One end zone of a tube furnace needs about 1.8 kW from 220 V, from a heating coil on the outside of a ceramic tube 150 long and 188 in diameter. Its terminals, 5 mm rods that point outward, are welded on 13.5 mm from either end of the tube, both on the same line along it; the ceramic will be given a groove 1 mm deep to suit the coil, high-temperature mortar holds the coil in it, and insulation closes round them at 194 diameter. The wire may reach 1150 °C in argon with some mercury vapour, and 24 coils are made a year.

At 220 V, 1.8 kW asks for 220² / 1800 = 27 ohms. The wire must live at 1150 °C, so I choose FeCrAl resistance wire and wind it straight onto the ceramic.

Wire of 1.3 mm has about 1.09 ohms a metre. Forty-one turns at a mean radius of 93.7 mm make 24.1 m, or 26.4 ohms and 1.83 kW. They fill the 123 mm between terminals at a pitch of 3.0, which leaves 1.7 mm between turns. Wire of 1.5 mm would need about 56 turns and leave only 0.7. The surface load is 1830 W over 986 cm², or 1.9 W/cm².

A whole number of turns brings both ends to the same line. Each end runs 2° past it, so that the wire laps its terminal for the weld. A plain 5 mm terminal would reach over the edge of the next turn, with only 0.17 mm between them, and the weld would short that turn. So I ask the terminals' designer to turn each foot down to 3 mm over its last 3 mm, which leaves 1.0 mm; the foot still has five times the wire's section. In a 1 mm groove the coil is 188.7 over the wire, clear of the insulation. At 1150 °C free wire would grow by 0.000015 × 1130 × 93.7 = 1.6 mm in radius, and the ceramic by only some 0.3, so it would climb out of the groove: the mortar must cover every turn.

The part in build123d (millimetres):

```python
"""End winding. Resistance wire, wound into the groove of its ceramic tube.
z = 0 is the lower terminal's height, 13.5 from the tube's end; the terminals' line lies 2 degrees round from x."""

from build123d import *

def row(first, pitch, count):
    return [first + pitch * k for k in range(count)]


ZONES = (150, 200, 150)
WIRE, WIRE_R, WIRE_LAP, TURNS = 1.3, 93.7, 2, {150: 41, 200: 31}  # 26.5 and 20 ohms, at a pitch of 3 and 5.6
LEAD_IN = 13.5


def coil_pitch(length):
    return (length - 2 * LEAD_IN) / TURNS[length]


length = ZONES[0]

pitch, turns = coil_pitch(length), TURNS[length]
rises = [pitch] * (turns - 1) + [pitch * (1 + WIRE_LAP / 180)]
with BuildPart() as winding:
    with BuildSketch(Plane.XZ) as section:
        with Locations((WIRE_R, 0)):
            Circle(WIRE / 2)
    sweep(section.sketch, Wire([Edge.make_helix(pitch, rise, WIRE_R, (0, 0, z)) for z, rise in zip(row(0, pitch, turns), rises)]), is_frenet=True)

result = winding.part
```
